Please design the fixed rod that guides the inner end of a hot air roof welder's sliding blower shaft. Measure outboard from the outer face of the aluminium post that holds it. The post is 10 mm thick and has a 10 H7 bore.

The hollow shaft slides over the rod on a PTFE-lined bush, 10 mm bore and 10 mm long. The bush starts at 0.5 mm when welding and at 62.5 mm when the blower is parked. With the shaft fully in, its 11 mm bore ends 82.5 mm from the post.

Parked, the blower's 15 N hang 143.5 mm beyond the shaft's other bush, which is 50.5 mm from this one. That puts about 43 N across the rod, 67.5 mm out. The slide is worked by hand, runs dry, and meets dust and damp outdoors. We build 1,000 a year.

The rod has to carry a dry bush over 62 mm of travel while held at one end only. It is turned from 303 bar, which resists the damp, and ground centreless, because the bush's lining needs a smooth surface.

- **Length.** 80 mm stands out of the post. The parked bush ends at 72.5 mm, so it stays fully on the rod, and 2.5 mm remains before the shaft's bore ends.
- **Two diameters.** The running length is 9.95 mm, 0.05 mm under the bush. The last 10 mm measure 10.03 mm and press into the post. The rod goes in from the post's outer face, with the seat's chamfered end first: the step at the seat's other end is square, and would shave the bore.
- **Stiffness.** 43 N × 67.5 mm on a 9.95 mm section gives 30 MPa, and the rod bends about 0.05 mm at the bush.
- **Ends.** A 0.8 mm chamfer leads the rod into the bush without scraping its lining.

The part in build123d (millimetres):

```python
"""Slide rod, along z: its free end lies at z = 0, and the post's outer face at z = 80."""

from build123d import *

ROD_FIT = 0.03  # the pressed-in end is this much over size
SLIDE_FIT = 0.05
LEAD_IN = 0.8
SLIDE_ROD_D = 10
SLIDE_ROD_L = 90
POST_T = 10


def outline(plane, points, radius=0, inset=0):
    """A sketch of straight sides, with rounded corners."""
    area = sum(a[0] * b[1] - b[0] * a[1] for a, b in zip(points, [*points[1:], points[0]]))
    with BuildSketch(plane) as sketch:
        Polygon(*(points if area > 0 else points[::-1]), align=None)
        if inset:
            offset(amount=-inset, kind=Kind.INTERSECTION)
        if radius:
            fillet(sketch.vertices(), radius)
    return sketch.sketch


def turned(points, mode=Mode.ADD):
    """Revolves a half section of (radius, z) about z."""
    revolve(outline(Plane.XZ, points), Axis.Z, mode=mode)


d = SLIDE_ROD_D
length = SLIDE_ROD_L
grip = POST_T
play = SLIDE_FIT

run, tight = (d - play) / 2, (d + ROD_FIT) / 2
with BuildPart() as rod:
    turned([(0, 0), (run - LEAD_IN, 0), (run, LEAD_IN), (run, length - grip), (tight, length - grip), (tight, length - LEAD_IN), (tight - LEAD_IN / 2, length), (0, length)])

result = rod.part
```
